This hub joins a rover's wheel to its axle. Distances run outward along the axle from the hull's side.

The axle has a shoulder of 20 mm diameter at 40, then a 15 mm stub that ends at 58 with an M6 thread. A 5 x 5 x 16 key lies in the stub from 41 to 57; its top is 9.5 from the axis. A washer, 24 across and 4 thick, clamps the hub, and a rubber plug for a 30 mm bore closes the end.

The rim's flat face lies at 50. It has a centre hole of 42.5, and four M8 bolts on a 70 circle reach 9 mm past that face. Between them, on a 62 circle, four 8 mm lock nuts stand 6.2 inward from the face. The rim's cup leaves 92 mm of diameter, with a 3 mm corner radius.

Loads: 14 N m of torque, 152 N upward and 106 N sideways at a radius of 127. Wet, gritty yards. 160 a year.

Nearly every surface is round, so I turn the hub from 6061, broach its keyway, drill and tap it, and anodise it against grit and wet.

The flange is 86 mm across and clears the rim's cup by 3 mm. It runs from the shoulder at 40 to the rim at 50, and those 10 mm hold the M8 threads. Four 16 mm windows let the rim's lock nuts sink into the flange, so the rim lies flat.

Beyond the rim a 42 mm boss centres the wheel and carries the bore on to 58.5. That is 0.5 mm past the stub's end, so the washer clamps the hub and not the axle. A 30 mm recess holds washer and plug.

Torque puts 14 / 0.0075 = 1,870 N on the key. Over 11 mm of straight flank and about 2 mm of height, that is 85 MPa, below a third of the alloy's yield.

CAD program (FreeCAD, mm):

```python
"""Wheel hub."""

import math
import FreeCAD as App
import Part
from FreeCAD import Vector

HULL_W = 400
TRACK = 503
WHEEL_Z = (TRACK - HULL_W) / 2
STUB_D = 15
HUB_KEY = (5, 16)
HUB_KEYWAY = 9.8
RIM_T = 1.5
RIM_PCD = 70
HUB_D, HUB_T, BOSS_D, BOSS_END, HUB_FLOOR, HUB_RECESS = 86, 10, 42, 66, 58.5, 30
HUB_WINDOW = 16
STUD_PCD = 62
HUB_Z = WHEEL_Z - RIM_T - HUB_T


def at_z(points, z):
    return [Vector(x, y, z) for x, y in points]


def circle(d, count, start=0):
    return [(d / 2 * math.cos(math.radians(start + k * 360 / count)), d / 2 * math.sin(math.radians(start + k * 360 / count))) for k in range(count)]


def holes(d, depth, points, way=Vector(0, 0, -1)):
    return [Part.makeCylinder(d / 2, depth, p, way) for p in points]


LEAD_IN = 0.5

c, face = LEAD_IN, HUB_Z + HUB_T
profile = [(STUB_D / 2 + 0.3, HUB_Z), (HUB_D / 2 - c, HUB_Z), (HUB_D / 2, HUB_Z + c), (HUB_D / 2, face - 1), (HUB_D / 2 - 1, face), (BOSS_D / 2, face), (BOSS_D / 2, BOSS_END - 1.5), (BOSS_D / 2 - 1.5, BOSS_END),
           (HUB_RECESS / 2 + 1, BOSS_END), (HUB_RECESS / 2, BOSS_END - 1), (HUB_RECESS / 2, HUB_FLOOR), (STUB_D / 2, HUB_FLOOR), (STUB_D / 2, HUB_Z + 0.3)]
points = [Vector(r, 0, z) for r, z in profile]
hub = Part.Face(Part.makePolygon(points + points[:1])).revolve(Vector(0, 0, 0), Vector(0, 0, 1), 360)
hub = hub.cut(Part.makeBox(HUB_KEYWAY, HUB_KEY[0], HUB_FLOOR - HUB_Z, Vector(0, -HUB_KEY[0] / 2, HUB_Z)))
for hole in holes(8, HUB_T, at_z(circle(RIM_PCD, 4, 45), face)):
    hub = hub.cut(hole)
for window in holes(HUB_WINDOW, HUB_T, at_z(circle(STUD_PCD, 4), face)):
    hub = hub.cut(window)

result = hub.removeSplitter()
Part.show(result)
```
